In a syringe pump, a slider climbs two vertical rails, moved by a screw. Design the block at the rails' upper end. Datum: the screw's axis at the block's underside; y points to the syringe.

- Rails: 8 mm, tapped M4, at x = ±18, y = 0.
- The screw's 5 mm journal runs in a 625 bearing (16 x 5 mm), whose underside stands at 1.8 mm. The bearing must slide, pushed down by a 65 N spring, 15.4 mm outside and 7.2 mm long as fitted, which a screwed-on sheet cap holds.
- The pump's frame plate has its face at y = 23; a circuit board lies at y = -28. Both are fixed to the block.
- Housing shells are screwed to it at x = ±27.
- A slotted sensor hangs below at x = 8, y = -22, with holes 19 mm apart along x.
- The syringe pushes 88 N at y = 41, which puts 32 N on the block. A slider that overruns hits its underside with up to 260 N.
- 1,200 a year.

Many neighbours meet here, so the block is a plain 6061 rectangle, 54 x 51 mm, whose sides are the mounting faces for frame, board and shells. Each has M3 threads at mid-height.

Its 14 mm height adds up from the stack inside: 1.8 mm to the bearing, 5 mm of bearing and 7.2 mm of spring, with the cap flush on top. The bore is 16.02 mm, so the bearing slides and the spring's full 65 N reaches the screw. At the bottom a lip 1.5 mm thick, open to 13 mm, keeps the bearing from dropping out. It lies 0.3 mm below the bearing, so it takes no force in use.

The rails enter seats 5 mm deep from below and are drawn home by M4 screws, sunk from above so that they clear the cap. Between rail seats and bore 6 mm of metal remains. If the slider runs into the flat underside, its 260 N and the spring's 65 N lift the block. The rails only stand in their lower seats, so the frame plate holds it, with about 160 N across each of two M3 screws. Acting 23 mm from the plate, the force also pulls on each with up to 530 N, which an M3 bears.

CAD program (FreeCAD, mm):

```python
"""End housing. The screw's far bearing slides in its bore; the preload spring on it keeps the screw on the thrust bearing as the syringe fills.
Drawn in the pump's place: the brief's datum lies at x = 0, y = 102, z = 476."""

import math
import FreeCAD as App
import Part
from FreeCAD import Vector

PITCH = {2.5: 0.45, 3: 0.5, 4: 0.7}
CLEAR = {2.5: 2.9, 3: 3.4, 4: 4.5}
LEAD_IN = 0.5
BEARING = (5, 16, 5)
SEAT_PLAY = 0.02
PLATE, SEAT = 10, 5  # from the underside to the rail screws' heads; depth of the rail seats
SENSOR_HOLES, SENSOR_OFF = 19, 8  # light barriers; from the flag's face to the beam
ROD = 8
Z_SPAN = 112
PUMP_HALF = 27
PUMP_BACK = 74
PUMP_AXIS = 102
PUMP_FRAME_Y = (125, 131)
RAILS = [(s * 18, PUMP_AXIS) for s in (-1, 1)]
BLOCK_Z = (354, 364)
HOUSING_Z = (BLOCK_Z[1] + Z_SPAN, BLOCK_Z[1] + Z_SPAN + 14)
BLOCK_MID, HOUSING_MID = sum(BLOCK_Z) / 2, sum(HOUSING_Z) / 2
PUMP_FRAME_SCREWS = [(s * 8, z) for z in (BLOCK_MID, HOUSING_MID) for s in (-1, 1)]
SHELL_BLOCK_Y = 111
PUMP_BOARD_SCREWS = [(s * 22.5, z) for z in (BLOCK_MID, HOUSING_MID) for s in (-1, 1)]
CAP_SCREWS = [(-9, PUMP_AXIS + 9), (9, PUMP_AXIS + 9), (0, PUMP_AXIS - 12.5)]
END_LIP = 1.5
SLIDER_Y = (88, 112)
PLUNGER_FLAG_X = 8
WAY = {"x": Vector(1, 0, 0), "y": Vector(0, 1, 0), "z": Vector(0, 0, 1)}


def pair(at, apart, along):
    """Two spots about at, apart along the sketch's first (0) or second (1) axis."""
    return [(at[0] + s * apart / 2 * (1 - along), at[1] + s * apart / 2 * along) for s in (-1, 1)]


def places(axis, spots, level):
    """Points at spots on a plane: across x they hold (y, z), across y (x, z), across z (x, y)."""
    if axis == "x":
        return [Vector(level, u, v) for u, v in spots]
    if axis == "y":
        return [Vector(u, level, v) for u, v in spots]
    return [Vector(u, v, level) for u, v in spots]


def holes(axis, spots, d, start, end):
    way = WAY[axis] * math.copysign(1, end - start)
    return [Part.makeCylinder(d / 2, abs(end - start), at, way) for at in places(axis, spots, start)]


def seats(axis, spots, d, mouth, depth):
    """Flat-bottomed seats with a lead-in; depth counts along the axis, with its sign."""
    way, depth = WAY[axis] * math.copysign(1, depth), abs(depth)
    tools = []
    for at in places(axis, spots, mouth):
        tools.append(Part.makeCone(d / 2 + LEAD_IN, d / 2, LEAD_IN, at, way))
        tools.append(Part.makeCylinder(d / 2, depth - LEAD_IN, at + way * LEAD_IN, way))
    return tools


def tapped(axis, spots, d, mouth, depth):
    """The room of blind tapped holes: thread, three pitches of drilled hole, and the drill's point."""
    way, depth = WAY[axis] * math.copysign(1, depth), abs(depth)
    pitch = PITCH[d]
    core, deep = (d - pitch) / 2, depth + 3 * pitch
    tools = []
    for at in places(axis, spots, mouth):
        tools.append(Part.makeCylinder(d / 2, depth, at, way))
        tools.append(Part.makeCylinder(core, deep - depth, at + way * depth, way))
        tools.append(Part.makeCone(core, 0, core * math.tan(math.radians(20)), at + way * deep, way))
    return tools


def rod_seats(axis, spots, d, inner, outer):
    """Seats for rod ends in the inner face of an end plate, with the holes for the screws that draw them home."""
    return seats(axis, spots, d, inner, math.copysign(SEAT, outer - inner)) + holes(axis, spots, CLEAR[4], inner, outer)


PLUNGER_SENSOR = (PLUNGER_FLAG_X, SLIDER_Y[0] - SENSOR_OFF)


def pump_block(levels):
    """The block's outline, and tapped holes for frame, shells and board."""
    mid = sum(levels) / 2
    block = Part.makeBox(2 * PUMP_HALF, PUMP_FRAME_Y[0] - PUMP_BACK, levels[1] - levels[0],
        Vector(-PUMP_HALF, PUMP_BACK, levels[0]))
    upright = [e for e in block.Edges if abs(e.CenterOfMass.z - mid) < 1e-6]
    block = block.makeFillet(1, upright)
    tools = tapped("y", [at for at in PUMP_FRAME_SCREWS if at[1] == mid], 3, PUMP_FRAME_Y[0], -7)
    tools += tapped("y", [at for at in PUMP_BOARD_SCREWS if at[1] == mid], 3, PUMP_BACK, 5.5)
    for s in (-1, 1):
        tools += tapped("x", [(SHELL_BLOCK_Y, mid)], 3, s * PUMP_HALF, -s * 7)
    return block.cut(tools)


tools = seats("z", [(0, PUMP_AXIS)], BEARING[1] + SEAT_PLAY, HOUSING_Z[1], HOUSING_Z[0] + END_LIP - HOUSING_Z[1])
tools += holes("z", [(0, PUMP_AXIS)], BEARING[1] - 3, *HOUSING_Z)
tools += rod_seats("z", RAILS, ROD, *HOUSING_Z)
tools += holes("z", RAILS, 8, HOUSING_Z[0] + PLATE, HOUSING_Z[1])
tools += tapped("z", CAP_SCREWS, 3, HOUSING_Z[1], -5.5)
tools += tapped("z", pair(PLUNGER_SENSOR, SENSOR_HOLES, 0), 3, HOUSING_Z[0], 6)

result = pump_block(HOUSING_Z).cut(tools).removeSplitter()
Part.show(result)
```
